We need the piece that holds a drone's arm tube between the two body plates. Two sit on each arm, 68 mm apart; 4,000 a year.

Datum is the tube's axis, with y across and z up.
- Tube: 40 mm outside, with a 4.2 mm hole top and bottom at the clamp's mid-plane for locating screws.
- Plates: inner faces at z = ±26 mm. Each has 4.5 mm screw holes at y = ±18 and an 8.5 mm access hole at y = 0. The top plate also has a 5 mm hole for a hex key at y = 29.5.

The tube is pushed in lengthwise with the clamp already on the bottom plate, then gripped. At full thrust the outer clamp takes 1.8 kN vertically. Electronics share the bay, so keep it short along the arm. The bay is dry but warm.

The clamp has to tie both plates together, let the tube slide in, then grip it. I mill it from 6061-T6 flat bar, 10 mm thick, because every feature except the threads is then a plain profile or bore.

The bore is 40.1 mm with a 0.5 mm lead-in on the side where the tube enters. A 2 mm slit opens one side. An M4 screw at y = 29.5 closes it, tapped in the lower ear and clear in the upper, so the key comes down through the top plate. Each ear is 8 mm thick.

The block is 52 mm high and fills the space between the plates, so it also spaces them. Two M4 holes enter from each plate at y = ±18; they are 10.5 mm deep, with 8.5 mm of thread, and stop short of the bore. Threads at y = 0, top and bottom, take the screws whose tips stand in the tube's holes. The closed side keeps a wall of about 4 mm, which flexes when the slit is pinched.

The model, in CadQuery:

```python
"""Root clamp."""

from math import radians, tan
import cadquery as cq

PITCH = {4: 0.7}
SOCKET_D = 40.1
CLAMP_Z = 26
CLAMP_T = 10
CLAMP_SCREW_Y = 18
CLAMP_PINCH_Y = 29.5
CLAMP_EAR = 9
CLAMP_SLIT = 2
CLAMP_LEAD_IN = 0.5
CLAMP_SHAPE = [(-24, -CLAMP_Z, 2), (22.5, -CLAMP_Z, 2), (22.5, -CLAMP_EAR, 3.2), (34.5, -CLAMP_EAR, 2), (34.5, CLAMP_EAR, 2), (22.5, CLAMP_EAR, 3.2), (22.5, CLAMP_Z, 2), (-24, CLAMP_Z, 2)]


def drill(d, depth, thread):
    """The room that a hole takes: its thread at the major diameter, the core beyond it and the drill's point."""
    core = (d - PITCH[d]) / 2
    side = [(0, 0), (d / 2, 0), (d / 2, thread), (core, thread), (core, depth), (0, depth + core / tan(radians(59)))]
    return cq.Workplane("XZ").polyline(side).close().revolve(360, (0, 0), (0, 1))


half = CLAMP_T / 2
part = cq.Workplane("YZ").polyline([p[:2] for p in CLAMP_SHAPE]).close().extrude(half, both=True)
for y, z, radius in CLAMP_SHAPE:
    part = part.edges("|X").edges(cq.selectors.NearestToPointSelector((0, y, z))).fillet(radius)

part = part.cut(cq.Workplane("YZ").circle(SOCKET_D / 2).extrude(CLAMP_T, both=True))
part = part.faces(">X").edges(cq.selectors.RadiusNthSelector(-1)).chamfer(CLAMP_LEAD_IN)
part = part.cut(cq.Workplane("XY").box(2 * CLAMP_T, 40, CLAMP_SLIT).translate((0, 20, 0)))

for y in (CLAMP_SCREW_Y, -CLAMP_SCREW_Y):
    screw = drill(4, 10.5, 8.5).translate((0, y, -CLAMP_Z))
    part = part.cut(screw).cut(screw.mirror("XY"))
part = part.cut(cq.Workplane("XY").circle(4 / 2).extrude(CLAMP_Z, both=True))  # for the root screws

pinch = cq.Workplane("XY", origin=(0, CLAMP_PINCH_Y, 0))
part = part.cut(pinch.circle(4 / 2).extrude(-CLAMP_EAR))
part = part.cut(pinch.circle(4.5 / 2).extrude(CLAMP_EAR))

result = part
```
